Gripping pads wear, so each finger of a small robot gripper carries its pad on a plate that can be changed. The finger offers a flat face 30 mm long and 17 mm wide with two Ø3.4 holes on its centre line, 8 mm each side of the middle; M3 screws come through from behind and stand 3.0 mm out of that face. A rubber pad is bonded over the whole front and must not be touched by them. The grip presses with 100 N at most, and 5,000 plates are needed a year.

The finger backs the plate over its whole area, so the 100 N only squeeze it, and strength hardly matters. What sets the thickness is the thread. The screws reach 3.0 mm in, six turns of M3, and strip of 3.42 mm leaves 0.4 mm between their ends and the rubber.

The outline follows the finger's face, 30 × 17 mm, with 2 mm corner radii so that it has no sharp points near hands or glassware. A flat piece with no other features is quickest blanked from strip, and the two holes are then tapped right through. It is 6061 like ordinary gripper parts, which is light at the end of the finger and takes a hard anodic skin against splashes.

CAD program (build123d, mm):

```python
"""Fingertip."""

import math
from functools import cache
from build123d import *

FINGER_WIDE = 17
TIP = 3.42
TIP_LENGTH = 30
TIP_SCREWS = 16
DOWN = (Align.CENTER, Align.CENTER, Align.MAX)


def corners(points):
    """A closed outline as (point, arc centre or None). A third number breaks a corner: a chamfer, or a radius if negative."""
    out = []
    for before, (x, y, *size), after in zip(points[-1:] + points[:-1], points, points[1:] + points[:1]):
        if not size:
            out.append(((x, y), None))
            continue
        p = Vector(x, y)
        a, b = (Vector(*before[:2]) - p).normalized(), (Vector(*after[:2]) - p).normalized()
        half = math.acos(a.dot(b)) / 2
        leg = size[0] if size[0] > 0 else -size[0] / math.tan(half)
        centre = None if size[0] > 0 else tuple(p + (a + b).normalized() * (leg / math.cos(half)))[:2]
        out += [(tuple(p + a * leg)[:2], None), (tuple(p + b * leg)[:2], centre)]
    return out


def outline(points, plane=Plane.XY):
    """The face inside such an outline."""
    path, edges = corners(points), []
    for (a, _), (b, centre) in zip(path[-1:] + path[:-1], path):
        a, b = Vector(a), Vector(b)
        if centre:
            c = Vector(centre)
            edges.append(Edge.make_three_point_arc(a, c + ((a + b) / 2 - c).normalized() * (a - c).length, b))
        else:
            edges.append(Edge.make_line(a, b))
    face = Face(Wire(edges))
    return plane * (face if face.normal_at().Z > 0 else -face)


def drill(places, d, depth, above=0):
    """Holes that go down from each place, in the part being built."""
    with Locations([place * Pos(0, 0, above) for place in places]):
        Cylinder(d / 2, depth + above, align=DOWN, mode=Mode.SUBTRACT)


def both_sides(point, z):
    return [Pos(side * point[0], point[1], z) for side in (1, -1)]


def tip_outline():
    return [(x * TIP_LENGTH / 2, y * FINGER_WIDE / 2, -2) for x, y in ((-1, -1), (1, -1), (1, 1), (-1, 1))]


@cache
def make_fingertip():
    with BuildPart() as tip:
        extrude(outline(tip_outline()), TIP)
        drill(both_sides((TIP_SCREWS / 2, 0), TIP), 3, TIP)
    return tip.part


result = make_fingertip()
```
